- Brings a drawer slide level with the inner faces of two desk posts.
- The posts stand 458 mm apart. The end panel between them lies 18 mm back from their inner faces.
- Lengthwise datum: midway between the posts. The panel has 2.5 mm pilots, 12.5 mm deep, 150 mm to each side, on the slide's centre line, for 3.5 x 30 mm countersunk screws. Glue may be added.
- The slide is 35 mm high and lies flat on this part. Its three 3.5 mm screws enter 14.8 mm, at 189 and 29 mm toward the front and 131 mm toward the rear.
- With the drawer open, about 37 N hangs 369 mm forward of the datum.
- Free height: 55 mm above and below the slide's centre line.
- 12,000 a year, indoors.

The open drawer hangs 180 mm ahead of the front slide screw. The rear screw, 320 mm behind that one, holds down 37 x 180 / 320 = 21 N, and the front screw carries about 58 N. These are small loads, but they come back at every opening, so the screws should bite in solid wood. A planed beech strip gives them side grain and needs only sawing and boring.

It is 18 mm thick to meet the posts' plane, and 457 mm long, which leaves 0.5 mm at each end. At 45 mm high it backs the 35 mm slide with 5 mm to spare above and below.

The two fixing holes are countersunk because the slide lies over them. The three slide pilots are 15.5 mm deep, enough for the screws without breaking through.

The model, in OpenSCAD:

```openscad
// Slide batten.

$fn = 96;

THICK = 22;
PLAY = 0.5;
PILOT = [2.5, 15.5];  // diameter, depth
POST = 50;
SET_IN = 3;
FRONT_Y = -533;
REAR_Y = -POST / 2;
END_Y = (FRONT_Y + REAR_Y) / 2;
END_L = REAR_Y - FRONT_Y - POST;
END_X = 4;
END_INSIDE = END_X - THICK / 2;
RAIL_W = POST - 2 * SET_IN;
FACE_Y = FRONT_Y - RAIL_W / 2;
BATTEN_H = 45;
BATTEN_SCREW = 150;
SLIDE_HOLES = [65, 225, 385];
DRAWER_Y = FACE_Y + THICK;
SLIDE_Y = [for (y = SLIDE_HOLES) DRAWER_Y + y];
eps = 0.01;

// Holes start at z = 0 and go up.
module hole(d, depth) {
    translate([0, 0, -eps])
        cylinder(d = d, h = depth + eps);
}

module csk_hole(d, csk_d, angle, depth) {
    slope = tan(angle / 2);
    hole(d, depth + eps);
    translate([0, 0, -eps])
        cylinder(r1 = csk_d / 2 + eps * slope, r2 = 0, h = csk_d / 2 / slope + eps);
}

module batten() {
    length = END_L - 2 * PLAY;
    thick = END_INSIDE + POST / 2;

    translate([-POST / 2, 0, 0])
        difference() {
            translate([0, -length / 2, -BATTEN_H / 2])
                cube([thick, length, BATTEN_H]);

            for (y = [-BATTEN_SCREW, BATTEN_SCREW])
                translate([0, y, 0])
                    rotate([0, 90, 0])
                        csk_hole(4, 7.2, 90, thick);  // 3.5 mm wood screw

            for (y = SLIDE_Y)
                translate([0, y - END_Y, 0])
                    rotate([0, 90, 0])
                        hole(PILOT[0], PILOT[1]);
        }
}

batten();
```
